The job: a nine-way signal socket, fixed for good in the plastic cover (PBT with 30% glass) at the back of a motor. The joint must be watertight to IP65, and the air inside can reach 100 °C.

Zero is the seat in the cover, up is outward. The seat takes a body of up to 13.8 mm along the shaft by 18.8 across. Through it goes an opening of 11.4 x 16.4.

The plug is held by two M2 screws at (4.1, -6.6) and (-4.1, 6.6) from the centre, in brass inserts 3 mm across and 3 long. The screws may reach 1 mm beyond them. Contacts are 1 mm pins in a 3 x 3 grid at 2.4 pitch, each with a 1.4 mm collar 0.6 thick; they should end 6.2 up and 2.2 down. The plug must fit one way only. 50,000 a year.

Two leak paths matter: round the body and along nine pins. The first is closed by welding, so the socket is made of the cover's own plastic, PBT with 30% glass. The second is closed by moulding the socket round its pins. Their collars lie buried in a floor 1.8 mm thick and can't be pushed through.

The body is 13.6 x 18.6 mm with 1.2 mm walls and rises 7.8 mm, which covers the pin tips by 1.6 mm. Below it a hollow skirt, 2 mm long, enters the opening. Its upper 1.2 mm is the weld. At the opening's own 11.4 x 16.4 mm it would have nothing to melt and would not seal, so it is moulded 0.12 mm larger on every side, at 11.64 x 16.64 mm (`bead = 0.12`). Ultrasonic welding melts this excess as the socket is pressed home, and the skirt then fills the opening all round.

Two bosses of 6 mm in opposite corners hold the inserts. Their holes are 4.5 mm deep, which leaves 1.5 mm under the insert for the screw's end, and they are blind, so no water passes. At the inserts' own 3 mm they would leave the inserts loose, so they are moulded 2.7 mm wide, and the inserts are pressed in hot. One of the other corners is cut off inside, so that the plug enters one way, and the mouth has a 30° lead-in.

CAD program (CadQuery, mm):

```python
"""Encoder socket. As moulded, before it is welded into the cover."""

import math
import cadquery as cq

MOULD_DRAFT = 1
LEAD = 0.5  # radius of the inside corners
INSERT_D, INSERT_TIGHT = 3, 0.3  # the inserts are pressed in hot
SHROUD_R = 1.2
MOUTH_LEAD, MOUTH_ANGLE = 0.4, 30  # lead-in at the shroud's mouth
SIGNAL_SHROUD, SIGNAL_SHROUD_TOP, SIGNAL_WALL, SIGNAL_FLOOR = (13.6, 18.6), 7.8, 1.2, 1.8
SIGNAL_SKIRT_LEN = 2
SIGNAL_PLAY = 0.1
WELD_LEN = 1.2
SIGNAL_INSERTS, SIGNAL_BOSS_D, SIGNAL_INSERT_HOLE = ((4.1, -6.6), (-4.1, 6.6)), 6, 4.5
SIGNAL_ROWS, SIGNAL_PIN_PITCH, SIGNAL_PIN_AT = 3, 2.4, 0.6
SIGNAL_PIN = dict(d=1, collar=1.4, collar_t=0.6, above=5.6, below=2.8)


def lean(depth, degrees):
    """What a draft takes off a side over a depth."""
    return abs(depth) * math.tan(math.radians(degrees))


def grown(size, by):
    return size[0] + 2 * by, size[1] + 2 * by


def oblong(size, radius):
    return cq.Sketch().rect(*size).vertices().fillet(radius)


def drafted(sketch, z0, z1, degrees):
    """A sketch drawn from z0 to z1, narrowing by its draft."""
    return cq.Workplane("XY", origin=(0, 0, z0)).placeSketch(sketch).extrude(z1 - z0, taper=degrees)


def socket_opening(by=0.0):
    return oblong(grown(SIGNAL_SHROUD, SIGNAL_PLAY - SIGNAL_WALL + by), SHROUD_R + by)


def room_section(size, wall, boss, z, by=0.0):
    """The room's outline at height z, grown by an amount; the two bosses stand in opposite corners."""
    x, y = size[0] / 2 - wall + by, size[1] / 2 - wall + by
    corner = wall + by * (2 - math.sqrt(2))
    bx, by_ = boss
    r = SIGNAL_BOSS_D / 2 - by
    start = (bx - math.sqrt(r**2 - (y + by_) ** 2), -y)
    middle = (bx - r * math.sqrt(0.5), by_ + r * math.sqrt(0.5))
    end = (x, by_ + math.sqrt(r**2 - (x - bx) ** 2))

    def opposite(p):
        return -p[0], -p[1]

    return (
        cq.Sketch()
        .segment((-x, -y), start)
        .arc(start, middle, end)
        .segment(end, (x, y - corner))
        .segment((x, y - corner), (x - corner, y))
        .segment((x - corner, y), opposite(start))
        .arc(opposite(start), opposite(middle), opposite(end))
        .segment(opposite(end), (-x, -y))
        .assemble()
        .reset()
        .vertices()
        .fillet(LEAD + by)
        .reset()
        .moved(cq.Location(cq.Vector(0, 0, z)))
    )


def shroud(size, wall, floor, top, boss):
    """The room inside a socket's shroud, with the lead-in at its mouth; one corner is cut off, so that the plug fits one way."""
    throat = top - MOUTH_LEAD / lean(1, MOUTH_ANGLE)
    at_floor = room_section(size, wall, boss, floor, -lean(throat - floor, MOULD_DRAFT / 2))
    at_throat = room_section(size, wall, boss, throat)
    at_top = room_section(size, wall, boss, top, MOUTH_LEAD)
    room = cq.Workplane("XY").placeSketch(at_floor, at_throat).loft(ruled=True)
    mouth = cq.Workplane("XY").placeSketch(at_throat, at_top).loft(ruled=True)
    return room.union(mouth)


def pin_line(d, collar, collar_t, above, below):
    """(radius, z) of a contact pin; its collar stands on z = 0."""
    r, point = d / 2, d / 5
    return [(0, -below), (r - point, -below), (r, point - below), (r, 0), (collar / 2, 0), (collar / 2, collar_t), (r, collar_t), (r, above - point), (r - point, above), (0, above)]


def make_signal_pin():
    return cq.Workplane("XZ").polyline(pin_line(**SIGNAL_PIN)).close().revolve(360, (0, 0, 0), (0, 1, 0))


def signal_pins():
    pin = make_signal_pin().val()
    return (
        cq.Workplane("XY", origin=(0, 0, SIGNAL_PIN_AT))
        .rarray(SIGNAL_PIN_PITCH, SIGNAL_PIN_PITCH, SIGNAL_ROWS, SIGNAL_ROWS)
        .eachpoint(lambda loc: pin.moved(loc), True)
    )


bead = 0.12  # on every side; it melts into the cover's opening

skirt, pins = grown(SIGNAL_SHROUD, -SIGNAL_WALL), signal_pins()
insert_holes = (
    cq.Workplane("XY", origin=(0, 0, SIGNAL_SHROUD_TOP))
    .pushPoints(SIGNAL_INSERTS)
    .circle((INSERT_D - INSERT_TIGHT) / 2)
    .extrude(-SIGNAL_INSERT_HOLE)
)
socket = (
    drafted(oblong(SIGNAL_SHROUD, SHROUD_R), 0, SIGNAL_SHROUD_TOP, MOULD_DRAFT / 2)
    .cut(shroud(SIGNAL_SHROUD, SIGNAL_WALL, SIGNAL_FLOOR, SIGNAL_SHROUD_TOP, SIGNAL_INSERTS[0]))
    .cut(insert_holes)
    .union(drafted(oblong(skirt, SHROUD_R), 0, -SIGNAL_SKIRT_LEN, MOULD_DRAFT))
    .union(drafted(socket_opening(bead), 0, -WELD_LEN, MOULD_DRAFT))
    .cut(drafted(oblong(grown(skirt, -SIGNAL_WALL), LEAD), -SIGNAL_SKIRT_LEN, 0, MOULD_DRAFT))
    .cut(pins)
)

result = socket
```
